The tailplane of this aircraft comes off by hand for packing. Your part is its hard centre, where it meets the metal rocker that tilts it.

Measure aft from the leading edge and up from the middle plane. The tailplane has 0.4 mm plastic skins with a symmetrical four-digit section, 76 mm chord and 7 mm thick inside the skins. Each skin has a central window 18 wide and 22 long, from 11 to 33 mm aft. A 3 mm carbon spar crosses at 24 mm on the middle plane. Foam fills the rest and will be cut to suit.

The flat top of the rocker lies 4.3 mm below the middle plane. It has an M3 thread at 18 mm and a 3 mm peg at 29 mm that stands up 5 mm. A thumb screw comes from above.

Worst case: someone holds the trailing edge while the servo stalls, about 11 N there. Expect -10 to +40 °C. We make 200 tailplanes a year.

Clamping on 0.4 mm skins over foam would crush them, so the screw's force must pass through solid material from washer to rocker. I fill both windows with a pad 17.4 × 21.4 mm and 8.6 thick. It stands about 0.3 mm proud of the skins, so the rocker touches only the pad.

Holding the trailing edge up rocks the pad on its front edge, 6.7 mm ahead of the screw. The screw then pulls with 11 × 65 / 6.7 = about 110 N, which is light for M3 and for nylon under a washer.

Inside the skins the part widens to 26 mm and follows the section from 3 to 45 mm aft, with 0.2 mm for glue, so the load spreads into both skins. The spar passes through a 3.1 mm hole. The peg's hole is also 3.1, and with the screw it stops the tailplane from turning.

Sintered nylon gives this shape without a mould. The holes are drilled to size afterwards and the pads painted, with their fits masked.

CAD program (build123d, mm):

```python
"""Stabilizer centre rib."""

import math
from bisect import bisect
from build123d import *

BOND = 0.2  # glue line to the inside of a shell
SEAM = 0.08
WING = [(0, 0, 192, 19.2), (150, 1, 192, 19), (300, 5, 192, 18.2), (450, 15, 191, 16.6), (570, 31, 190, 14.4), (660, 51, 189, 12),
        (715, 72, 187, 9.6), (745, 92, 184, 7), (760, 110, 180, 3.6), (766, 124, 176, 0.6)]
CAMBER = 0.24
SKIN = 0.4
STAB_HALF = [(50, 0, 73, 6.9), (110, 1, 67, 6.3), (165, 4, 61, 5.4), (200, 11, 56, 4.3), (217, 19, 52, 2.7), (225, 30, 49, 0.6)]
STAB = [(-x, *row) for x, *row in STAB_HALF[::-1]] + [(0, 0, 76, 7)] + STAB_HALF
PIVOT_D = 3
STAB_PAD = 4.3
STAB_WINDOW = (18, 22, 22)
STAB_SCREW_Y = 18
STAB_ROD_Y = 24
STAB_PEG_Y = 29
STAB_ROD_D = 3
STAB_RIB_HALF = 13


def steps(start, end, count):
    return [start + (end - start) * k / count for k in range(count + 1)]


def blend(rows, at):
    """The values of a table between its rows, on a smooth curve."""
    k = min(max(bisect([row[0] for row in rows], at) - 1, 0), len(rows) - 2)

    def rate(j, i):
        p, q, r = rows[min(max(j, 1), len(rows) - 2) - 1:][:3]
        before, after = (q[i] - p[i]) / (q[0] - p[0]), (r[i] - q[i]) / (r[0] - q[0])
        return before + (after - before) * (2 * rows[j][0] - p[0] - q[0]) / (r[0] - p[0])

    a, b = rows[k], rows[k + 1]
    h = b[0] - a[0]
    t = (at - a[0]) / h
    return [(1 - t) ** 2 * ((1 + 2 * t) * a[i] + t * h * rate(k, i)) + t * t * ((3 - 2 * t) * b[i] + (t - 1) * h * rate(k + 1, i))
            for i in range(1, len(a))]


def curve(points):
    return Edge.make_spline(points, parameters=list(range(len(points))))


def closed(*runs):
    """A wire through runs of points: a spline along each run, a straight line from one run to the next."""
    edges = []
    for run, following in zip(runs, runs[1:] + runs[:1]):
        if len(run) > 1:
            edges.append(curve(run))
        if (run[-1] - following[0]).length > 1e-6:
            edges.append(Edge.make_line(run[-1], following[0]))
    return Wire(edges)


def outline(corners, grow=0.0):
    """A face through corners (x, y) or (x, y, radius)."""
    face = Face(Wire.make_polygon([corner[:2] for corner in corners]))
    for x, y, *radius in corners:
        if radius:
            face = face.fillet_2d(radius[0], [min(face.vertices(), key=lambda v: math.hypot(v.X - x, v.Y - y))])
    if grow:
        face = Face(face.outer_wire().offset_2d(grow, kind=Kind.INTERSECTION))
    return face if face.normal_at().Z > 0 else -face


def rod(diameter, start, end):
    way = Vector(end) - Vector(start)
    return Solid.make_cylinder(diameter / 2, way.length, Plane(start, z_dir=way))


def thickness_at(share):
    """Half thickness of a four-digit airfoil of thickness 1."""
    return 5 * (0.2969 * share ** 0.5 - 0.126 * share - 0.3516 * share ** 2 + 0.2843 * share ** 3 - 0.1036 * share ** 4)


def chord_shares(first=0.0, last=1.0, count=18):
    return [root ** 2 for root in steps(first ** 0.5, last ** 0.5, count)]


def foil_point(rows, x, share, side, out=0.0):
    """A point on the inside of a wing's or the stabilizer's upper (1) or lower (-1) skin, moved outward by out."""
    lead, trail, thick = blend(rows, x)
    camber = CAMBER if rows is WING else 0

    def inside(u):
        bow = camber * (1 - ((u - 0.4) / (0.4 if u < 0.4 else 0.6)) ** 2)
        return Vector(x, lead + SKIN + u * (trail - lead - 2 * SKIN), side * (SEAM + thick * (thickness_at(u) + side * bow)))

    way = (inside(min(share + 1e-6, 1)) - inside(max(share - 1e-6, 0))).normalized()
    normal = Vector(0, -1, 0) if share == 0 else Vector(0, -side * way.Z, side * way.Y)
    return inside(share) + normal * out


def foil_run(rows, x, side, out=0.0, first=0.0, last=1.0):
    return [foil_point(rows, x, share, side, out) for share in chord_shares(first, last)]


def foil_body(rows, start, end, out, first=0.0, last=1.0):
    """A short length of the whole section."""
    return Solid.make_loft([closed(foil_run(rows, x, 1, out, first, last), foil_run(rows, x, -1, out, first, last)[::-1])
                            for x in steps(start, end, 2)])


def stab_window(grow=0.0):
    wide, long, middle = STAB_WINDOW
    return outline([(sx * wide / 2, middle + sy * long / 2, 2) for sx, sy in ((-1, -1), (1, -1), (1, 1), (-1, 1))], grow)


with BuildPart() as rib:
    add(foil_body(STAB, -STAB_RIB_HALF, STAB_RIB_HALF, -BOND, 0.04, 0.6))
    extrude(stab_window(-0.3), STAB_PAD, both=True)
    add(rod(PIVOT_D + 0.1, (0, STAB_PEG_Y, -9), (0, STAB_PEG_Y, 2)), mode=Mode.SUBTRACT)
    add(rod(3.2, (0, STAB_SCREW_Y, -9), (0, STAB_SCREW_Y, 9)), mode=Mode.SUBTRACT)
    add(rod(STAB_ROD_D + 0.1, (-STAB_RIB_HALF, STAB_ROD_Y, 0), (STAB_RIB_HALF, STAB_ROD_Y, 0)), mode=Mode.SUBTRACT)

result = rib.part
```
